Each end of a carriage has an open bay with a belt clamp inside. Close it with a plate that also holds the clamp's tension screw.

Datum: carriage end face, on centre, heights from the carriage underside. The bay is 32.9 mm wide with its roof at 16.5 mm; a centre groove 6.9 mm wide rises to 21.85 mm, and two more of that width, at ±13 mm, rise to 19 mm. M3 threads for fixing lie 4 mm behind the end face, at ±7 mm, 19 mm high. The tension screw, an M3 set screw 8 mm long, sits on centre at 19 mm. It starts flush and goes 3 mm in; the clamp's lug begins 8 mm behind the face. The belt pushes on it with up to 380 N.

Below, the rail's top is at 12 mm, and the belt's back runs at 10.75 mm in a channel 24 mm wide.

Two 8 mm rubber bumpers, at ±17.5 mm and 16.2 mm high, strike the end with up to about 900 N each: the pair stops 15 kg from 0.7 m/s within 4 mm. They need a flat face. 1,000 a year.

The bumpers' centres lie outside the bay, so they strike plate and carriage together. The plate is therefore let in flush: 4 mm thick and 35 mm wide, it rests on about 1 mm of carriage beside the bay.

The set screw decides the middle. In 4 mm of plate, a screw driven 3 mm in would hold by 1 mm of thread. A boss on the back, 6.4 mm wide and 3 mm long, runs into the centre groove and makes the thread 7 mm, so 4 mm still holds. It stops 1 mm short of the clamp's lug.

A 19.4 mm wide crest rises to 21.7 mm to surround the three screws at 19 mm. The 380 N is shared by two M3 fixing screws, 190 N each, well within their strength.

A 20 mm wide nose at the bottom stands 3 mm out. It dips into the channel and passes 0.45 mm above the belt.

The plate is milled from 6061 flat bar on both faces and anodised.

The model, in CadQuery:

```python
"""Stop plate. Its origin lies on its face, at the height of the carriage's underside; z points along the rail."""

import cadquery as cq

CLEAR = {3: 3.4, 4: 4.5, 5: 5.5}
LEAD_IN = 0.5
STOP_W = 35
STOP_T = 4
STOP_UNDER = 12.8
STOP_H = 19
STOP_R = 1.3
CREST_W, CREST_H = 19.4, 21.7
NOSE_L, NOSE_W, NOSE_UNDER, NOSE_H = 3, 20, 11.2, 15.5
STOP_SCREW_Y = 7
STOP_SCREW_H = 19
BOSS_L, BOSS_UNDER = 3, 16.7  # lengthens the tension screw's thread
LUG_W = 6.4
UP = (True, True, False)


def both_halves(half):
    """Corners of a symmetric outline from those of its right half."""
    return half + [(-x, y) for x, y in reversed(half)]


section = both_halves([
    (NOSE_W / 2, NOSE_UNDER),
    (NOSE_W / 2, STOP_UNDER),
    (STOP_W / 2, STOP_UNDER),
    (STOP_W / 2, STOP_H),
    (CREST_W / 2, STOP_H),
    (CREST_W / 2, CREST_H),
])

# the chin's and the plate's lower corners stay sharp
plate = (
    cq.Workplane("XY")
    .polyline(section)
    .close()
    .extrude(-STOP_T)
    .edges("|Z and (not <Y)")
    .filter(lambda e: e.Center().y > STOP_UNDER + 1 or abs(e.Center().x) < STOP_W / 2 - 1)
    .fillet(STOP_R)
)

nose = (
    cq.Workplane("XY", origin=(0, (NOSE_UNDER + NOSE_H) / 2, 0))
    .box(NOSE_W, NOSE_H - NOSE_UNDER, NOSE_L, centered=UP)
)

boss = (
    cq.Workplane("XY", origin=(0, (BOSS_UNDER + CREST_H) / 2, -STOP_T))
    .rect(LUG_W, CREST_H - BOSS_UNDER)
    .extrude(-BOSS_L)
    .faces("<Z")
    .edges()
    .chamfer(LEAD_IN)  # the boss's lead-in
)

result = (
    plate.union(nose)
    .union(boss)
    .faces("<Z")
    .workplane(origin=(0, STOP_SCREW_H, 0))
    .hole(3)  # tension screw
    .rarray(2 * STOP_SCREW_Y, 1, 2, 1)
    .hole(CLEAR[3])
)
```
